This rail runs across the bottom of a mobile cabinet, once at the front and once, turned round, at the rear: 120,000 a year. Datum: mid-length, outer face, underside; y inward, z up.

The side walls' inner faces are at x ±180. At the front, their corner posts fill |x| 167.5 to 180 from y 0 to 6, flush with the rail's outer face. The posts can be trimmed to stand on the rail, with 290 N each. At the rear, the walls end in plain flanges over the same x, from y 0 to 0.5, which don't stand on the rail. The lowest drawer front starts at z 28 and wants a 1.5 to 3 mm gap.

Two casters mount below at x ±137.5, y 22. Each has a 38 mm square plate with four 4.5 mm holes on a 28 mm square, for M4 screws put in from below, and carries up to 290 N. A floor sheet butts against the rail at y 52.

The rear rail also holds a ballast bar, 238 × 35 × 25 mm, put in from above between the casters.

One folded section can be both the visible kick face and the channel for the casters. I use 1.2 mm DC01, blanked and folded, then welded and painted. The face is 26 mm high, which leaves 2 mm under the drawer front. The bottom is 52 mm wide, and a rear wall backs the floor sheet.

The top flange is only 13 mm deep. That leaves a mouth of 52 − 13 − 1.2 = 37.8 mm, and the 35 mm ballast bar drops through it.

The face stops at x ±167.5, between the posts, but the bottom runs on to ±177.6 so that the posts stand on it. Behind them, end flanges 34.6 mm long are spot welded to the side walls. At the rear, where no post stands on the bottom, the welds carry the corners.

Plain 1.2 mm sheet would give an M4 screw less than two threads. I draw a collar at each 3.6 mm pilot hole, 2.7 mm deep in all, for nearly four. The collars leave 242 mm between the casters for the 238 mm bar.

The model, in CadQuery:

```python
"""Base rail. Kick face and caster channel in one."""

import cadquery as cq

WIDTH = 362
T = 0.5  # sheet of case and drawers
POST = 13
KICK = 26
CASE_X = WIDTH / 2 - T
WALL_X, OPEN_X = CASE_X - T, CASE_X - POST
BASE_T, BASE_W = 1.2, 52
BEND = 2 * BASE_T  # outside radius; the inside radius is one thickness
COLLAR_H = 1.5  # of the drawn holes for M4, above the sheet
CASTER_X = 137.5
CASTER_Y = 22
PLATE_PITCH = 28
PILOT_HOLE = 3.6

BASE_NOTCH = POST + 2
CASTER_SCREWS = [
    (x + i * PLATE_PITCH / 2, CASTER_Y + j * PLATE_PITCH / 2)
    for x in (-CASTER_X, CASTER_X)
    for i in (-1, 1)
    for j in (-1, 1)
]

rail = (
    cq.Workplane("YZ")
    .moveTo(POST, KICK)
    .lineTo(BEND, KICK)
    .tangentArcPoint((0, KICK - BEND), relative=False)
    .lineTo(0, BEND)
    .tangentArcPoint((BEND, 0), relative=False)
    .lineTo(BASE_W - BEND, 0)
    .tangentArcPoint((BASE_W, BEND), relative=False)
    .lineTo(BASE_W, KICK)
    .lineTo(BASE_W - BASE_T, KICK)
    .lineTo(BASE_W - BASE_T, BEND)
    .tangentArcPoint((BASE_W - BEND, BASE_T), relative=False)
    .lineTo(BEND, BASE_T)
    .tangentArcPoint((BASE_T, BEND), relative=False)
    .lineTo(BASE_T, KICK - BEND)
    .tangentArcPoint((BEND, KICK - BASE_T), relative=False)
    .lineTo(POST, KICK - BASE_T)
    .close()
    .extrude(WALL_X - BEND, both=True)
)

# a seam at each post
notches = (
    cq.Workplane("XY")
    .pushPoints([(x, BASE_NOTCH / 2) for x in (-OPEN_X - POST / 2, OPEN_X + POST / 2)])
    .rect(POST, BASE_NOTCH)
    .extrude(KICK)
)
rail = rail.cut(notches)

# the bottom runs on under the posts and carries them
bottom = (
    cq.Workplane("XY", origin=(0, 2 * BASE_T, 0))
    .box(2 * (WALL_X - BEND), BASE_NOTCH, BASE_T, centered=(True, False, False))
)
rail = rail.union(bottom)

screws = cq.Workplane("XY").pushPoints(CASTER_SCREWS)
collars = screws.circle((PILOT_HOLE + BASE_T) / 2).extrude(BASE_T + COLLAR_H)
pilots = screws.circle(PILOT_HOLE / 2).extrude(BASE_T + COLLAR_H)
rail = rail.union(collars).cut(pilots)

end = (
    cq.Workplane("XZ", origin=(0, BASE_NOTCH, 0))
    .moveTo(OPEN_X, 0)
    .lineTo(WALL_X - BEND, 0)
    .tangentArcPoint((WALL_X, BEND), relative=False)
    .lineTo(WALL_X, KICK)
    .lineTo(WALL_X - BASE_T, KICK)
    .lineTo(WALL_X - BASE_T, BEND)
    .tangentArcPoint((WALL_X - BEND, BASE_T), relative=False)
    .lineTo(OPEN_X, BASE_T)
    .close()
    .extrude(BASE_NOTCH + 2 * BASE_T - BASE_W)
)

result = rail.union(end).union(end.mirror("YZ"))
```
